Design the axle that joins the driven wheel of a 2.3 t warehouse truck to its bevel gear. Positions run from the wheel's mid-plane toward the gear.

- Wheel: its centre has a 50 mm bore and five holes for M12 on a 90 mm circle. It bears on the axle at -27 mm, with 13 mm of iron under the screw heads. The rim is 176 mm wide inside.
- The gear case begins at -9 mm. A 50 mm lip seal runs between -5 and -1.5 mm.
- Two taper roller bearings, 40 mm bore, have inner rings at 0 to 18.5 and 41.5 to 60 mm, with a loose spacer between.
- Crown wheel: 35 mm bore, two opposite keyways 10 mm wide, from 60.5 to 105 mm. A 0.5 mm shim fills the gap between the second bearing's ring and the gear. A screwed end washer clamps gear and bearings.
- Loads: 11.7 kN on the wheel, 4.7 kN sideways at the tread (radius 125 mm), 480 N m driving, 640 N m braking.
- Oil inside the case, floor dust outside.
- 60 a year.

Side force at the tread governs: 4.7 kN x 125 mm = 590 N m. The wheel's load adds 11.7 kN x 9 mm = 105 N m at the middle of the first bearing. On the 40 mm seat the two together give 111 MPa, changing sign as the wheel turns. I choose 42CrMo4, quenched and tempered to about 30 HRC, turned in one piece with its flange.

The corner at the first bearing's shoulder has a 0.8 mm radius, which the ring's own 1 mm corner clears. The side force alone gives 94 MPa there, and a sharp corner would raise it threefold or more, to the 300 MPa or so that this steel bears in reversed bending; with the radius the peak is about 215 MPa. The foot of the 35 mm seat has 0.4 mm, which ends 0.1 mm short of the shim. At the corner between flange and seal track, side force and wheel load together reach 590 + 11.7 x 12 = 730 N m, or 59 MPa on 50 mm; a 1 mm radius keeps the peak near 170 MPa, and stays clear of the seal and the case.

The flange is 120 mm across and 15 mm thick, from -27 to -12 mm, which leaves 3 mm to the case. Its five M12 threads take the wheel's screws, and a 49.96 mm spigot centres the wheel. Behind it come a 50 mm seal track and a shoulder for the first bearing. The track can't stay as turned: with dust outside, the lip needs about 55 HRC, and the tempered steel has about 30, so it would wear and leak. I have it induction-hardened to 55 HRC and plunge-ground to Ra 0.2 to 0.8 µm, without spiral marks. The hard layer ends at -9 mm, 2 mm short of the flange's radius, because hardening leaves the steel at the layer's edge in tension.

The bearing seat is 40.03 mm, a press fit. It ends at 58.5 mm, short of the second ring's face, so the clamping force passes through the rings and not onto a step. The shaft ends at 104 mm, 1 mm inside the gear, for the same reason. An M12 thread 26 mm deep takes the washer's screw.

Braking puts 36.6 kN on the keys at the 35 mm seat. Two 10 x 8 x 40 keys see about 200 MPa; one would see 400.

CAD program (CadQuery, mm):

```python
"""Drive axle, of 42CrMo4 quenched and tempered to about 30 HRC."""

import cadquery as cq

PITCH = {3: 0.5, 4: 0.7, 5: 0.8, 6: 1, 8: 1.25, 10: 1.5, 12: 1.75, 16: 2, 20: 2.5}  # ISO 261 coarse
CORE = {3: 2.5, 4: 3.3, 5: 4.2, 6: 5, 8: 6.8, 10: 8.5, 12: 10.2, 16: 14}  # tap drills
WHEEL_PCD = 90
WHEEL_FACE = -27
AXLE_KEY = (10, 8, 40, 5)
AXLE_SEAT = 40.03
SEAL_D = 50  # the track is induction-hardened to 55 HRC from -9 to -1.5, and plunge-ground without spiral marks
FLANGE_BACK = -12
CROWN_BORE = 35
CROWN_Y = (60, 105)
AXLE_SECTION = [(0, -38), (24, -38), (24.98, -37), (24.98, WHEEL_FACE), (59, WHEEL_FACE), (60, WHEEL_FACE + 1), (60, FLANGE_BACK - 1), (59, FLANGE_BACK), (SEAL_D / 2, FLANGE_BACK, 1), (SEAL_D / 2, -1.5),
                (24.3, 0), (AXLE_SEAT / 2, 0, 0.8), (AXLE_SEAT / 2, 58.5), (19, 59.5), (17.49, 59.5, 0.4), (17.49, 103), (16.5, 104), (0, 104)]  # radii where the bending changes sign at every turn


def outline(*corners):
    """A sketch through corners (u, v), or (u, v, radius) where one is rounded."""
    points = [c[:2] for c in corners]
    sketch = cq.Sketch().polygon(points + points[:1])
    for u, v, radius in (c for c in corners if len(c) == 3):
        sketch = sketch.reset().vertices(cq.selectors.NearestToPointSelector((u, v, 0))).fillet(radius)
    return sketch.reset()


def key_seat(key, shaft_d, z):
    """The seat of a parallel key, on the shaft's +x side."""
    width, height, length, depth = key
    return (
        cq.Workplane("YZ", origin=(shaft_d / 2 - depth, 0, z))
        .slot2D(length, width, 90)
        .extrude(height)
    )


axle = cq.Workplane("XZ").placeSketch(outline(*AXLE_SECTION)).revolve(360, (0, 0, 0), (0, 1, 0))

# the key seats lie on +x and -x
seat = key_seat(AXLE_KEY, CROWN_BORE, sum(CROWN_Y) / 2)
axle = axle.cut(seat).cut(seat.mirror("YZ"))

# wheel bolt holes
axle = (
    axle.copyWorkplane(cq.Workplane("XY", origin=(0, 0, WHEEL_FACE)))
    .polarArray(WHEEL_PCD / 2, 0, 360, 5)
    .circle(12 / 2)
    .cutBlind(FLANGE_BACK - WHEEL_FACE)
)

# blind thread, drilled two and a half pitches deeper
axle = (
    axle.copyWorkplane(cq.Workplane("XY", origin=(0, 0, CROWN_Y[1] - 1)))
    .pushPoints([(0, 0)])
    .cboreHole(CORE[12], 12, 26, 26 + 2.5 * PITCH[12])
)

result = axle
```
